Inside a motor's cast-iron terminal box, six M4 brass studs have to be held and insulated at 480 V, in two rows of three at 15 mm pitch both ways, so that links can join them in star or delta. The studs are hexagon-headed screws, 20 mm long, with heads 7 mm across flats and 2.8 mm high, and an electrician tightens nuts on them from above over washers and links 9 mm wide. The box's earthed floor has two M4 threads 42 mm apart, on the line midway along the rows and square to them, and leaves 48 mm along the rows, 72 mm across them and 37 mm in height; 5,000 boards are needed a year.

Warm terminals stay tight only if the insulator under them doesn't creep. BMC is a thermoset that doesn't soften with heat, and it is pressed to shape from a weighed charge.

The body is 46 x 30 x 13 mm. At 15 mm pitch, the 9 mm washers of unlinked neighbours stay 6 mm apart.

Each stud enters from below into a hexagonal pocket, 7.5 mm across flats, which stops it turning while its nuts are tightened. The pocket is 9 mm deep, so a 2.8 mm head ends 6.2 mm above the earthed floor. Above the head, 4 mm of board is clamped between it and the first nut.

Two ears, 12 mm wide and 5 mm thick, take the floor screws outside the rows, where a screwdriver reaches them past the studs. The sides, pockets and holes all taper slightly, so the board leaves its mould without side slides.

The part in CadQuery (millimetres):

```python
"""Terminal board."""

import math

import cadquery as cq

CLEAR = {4: 4.5, 5: 5.5, 8: 9}
BOARD = (46, 30, 13)
STUD_PITCH = 15
EAR_SPAN = 42
EAR = (12, 5)
HEAD_POCKET = (7.3, 9)
STUDS = [(i * STUD_PITCH, j * STUD_PITCH / 2) for j in (1, -1) for i in (-1, 0, 1)]

outline = cq.Sketch().rect(*BOARD[:2]).vertices().fillet(3)
board = cq.Workplane("XY").placeSketch(outline).extrude(BOARD[2], taper=1.5)

ears = cq.Workplane("XY").slot2D(EAR_SPAN + EAR[0], EAR[0], 90).extrude(EAR[1], taper=1.5)
board = board.union(ears)

# the studs' heads can't turn, and stay clear of the floor
pockets = (
    cq.Workplane("XY")
    .pushPoints(STUDS)
    .polygon(6, (HEAD_POCKET[0] + 0.2) / math.cos(math.pi / 6))
    .extrude(HEAD_POCKET[1], taper=1)
)
board = board.cut(pockets)

hole_radius = CLEAR[4] / 2 + 0.05
hole = cq.Solid.makeCone(
    hole_radius - BOARD[2] * math.tan(math.radians(0.75)), hole_radius, BOARD[2]
)
holes = (
    cq.Workplane("XY")
    .pushPoints([*STUDS, (0, EAR_SPAN / 2), (0, -EAR_SPAN / 2)])
    .eachpoint(lambda loc: hole.moved(loc))
)
board = board.cut(holes)

result = board
```
